This beam carries two wheel drives and tips about a pivot at its middle, under a rover's leg. Fifteen a year. All sizes are from the pivot.

- A boss 20.04 mm across, js6, is pressed through the beam at the pivot. The leg's flanges stand 30.4 mm apart around it.
- The drives hang below, 112 mm each way. Each has a flat top 41 mm long, 17.5 mm below the pivot, with two M4 threads 15 mm either side of its middle. A lip on the drive bears on the beam's outer side, 12.5 mm from the middle plane.
- The drives must come off with a hex key from above; the screw heads are 7 mm across. They bear on a 3 mm pad of 5052-H32, 44 x 21.4 mm, which lies on the beam's floor above each drive. The drive's flat top reaches 8 mm inward of the middle plane.
- Motor leads plug together inside the beam, within a finger's reach of its end. They leave upward at the pivot through a grommet for a 16 mm hole.

One wheel may take 82 N upward, 54.5 mm outward of the middle plane, or 80 N sideways at the floor, 146 mm below the pivot.

A sideways push at the floor twists the beam, so it should be a closed section, and the leads want it hollow. I use 25 x 35 x 1.5 mm 6061-T6 tube. The twist is 80 × 0.146 = 11.7 N·m, which gives 5 MPa in the walls. The 82 N twists it less, by 82 × 0.0545 = 4.5 N·m.

The tube is centred on the pivot, so its floor lies on the drives and its side meets their lips. It is 270 mm long and covers both drives with 2.5 mm to spare. The ends stay open for the plugs and the pads.

At the pivot, the boss hole and the grommet hole in the top wall fall at the same place. About 840 mm³ remains there, so 82 N at 112 mm gives 11 MPa.

Four 4.5 mm holes in the floor take the M4 screws. Above each one, an 8 mm hole in the top passes the screw head and the key.

The pads must not be left out. An inward push of 80 N acts 128.5 mm below the tube and tips the drive about the inner edge of its top, 8 mm from the screws. The two screws then pull with 80 × 128.5 / 8 = 1285 N, too much for the 1.5 mm tube floor alone. The pad takes it to both side walls and bends at about 130 MPa; 5052-H32 yields at about 190.

The tube is sawn to length and the holes are milled from two sides. The boss hole is then bored to 20 JS6 through both walls, so that the boss sits 0.027 to 0.053 mm tight.

CAD program (CadQuery, mm):

```python
"""Bogie beam."""

import cadquery as cq

WHEEL_X = 112
CLEARANCE = {3: 3.4, 4: 4.5}
TUBE_H, TUBE_WALL, TUBE_R = 35, 1.5, 0.5
BOGIE_W = 25
BOGIE_L = 270
GROMMET_HOLE = 16
ACCESS_D = 8  # for the key of the mount screws
BOSS_D = 20
MOUNT_X = 15


def tube(width, length):
    outer = cq.Workplane("XY").box(length, width, TUBE_H).edges("|X").fillet(TUBE_R)
    inner = cq.Workplane("XY").box(length, width - 2 * TUBE_WALL, TUBE_H - 2 * TUBE_WALL)
    return outer.cut(inner)


MOUNT_HOLES = [end * WHEEL_X + side * MOUNT_X for end in (-1, 1) for side in (-1, 1)]
mount_points = [(x, 0) for x in MOUNT_HOLES]

boss_hole = cq.Workplane("XZ").circle(BOSS_D / 2).extrude(BOGIE_W, both=True)
grommet_hole = cq.Workplane("XY").circle(GROMMET_HOLE / 2).extrude(TUBE_H)
access_holes = cq.Workplane("XY").pushPoints(mount_points).circle(ACCESS_D / 2).extrude(TUBE_H)
screw_holes = cq.Workplane("XY").pushPoints(mount_points).circle(CLEARANCE[4] / 2).extrude(-TUBE_H)

result = (
    tube(BOGIE_W, BOGIE_L)
    .cut(boss_hole)
    .cut(grommet_hole)
    .cut(access_holes)
    .cut(screw_holes)
)
```
